A strain wave gear's thin steel cup is bolted to a robot joint's output through the boss in its floor. The screw heads must not bear on the boss directly; design what lies between.

Zero is the boss's upper face. The boss is 40 mm across with a 20 mm bore, and has eight holes for M6 screws on a 30 mm circle. The heads are 10 mm across and 6 mm high. A shaft nose turns at 3000 rpm, 10.5 mm above zero. A 15 mm tube runs up the axis and turns with the cup.

The bolted joint passes 157 N m at peak, by friction alone. The part sits in grease. Quantity: 900 a year.

Friction has to carry 157 N m at a radius of 15 mm. With a coefficient of 0.15, each of the eight screws must pull 157 / (8 x 0.15 x 0.015) = 8.7 kN. A single ring under all the heads spreads that pull over the boss.

The ring is 2.5 mm thick. With the 6 mm heads it reaches 8.5 mm, which leaves 2 mm to the turning shaft nose. At 41.5 mm outside it covers the whole boss and the heads, which reach out to 40 mm. The 19 mm eye clears the tube by 2 mm all round. The holes are 6.3 mm, close on the screws, so that the ring stays centred.

It is a flat shape, laser cut from C45, tumbled so that no burr lies under a head, and blackened.

The model, in OpenSCAD:

```openscad
// Large cup clamp ring.

$fn = 96;

boss = 40;  // the cup's boss
boss_bore = 20;
boss_ring = 2.5;
boss_m = 6;
boss_n = 8;
boss_pcd = 30;
eps = 0.01;

difference() {
    cylinder(h = boss_ring, d = boss + 1.5);
    translate([0, 0, -eps])
        cylinder(h = boss_ring + 2 * eps, d = boss_bore - 1);
    for (k = [0 : boss_n - 1])
        rotate([0, 0, k * 360 / boss_n])
            translate([boss_pcd / 2, 0, -eps])
                cylinder(h = boss_ring + 2 * eps, d = boss_m + 0.3);
}
```
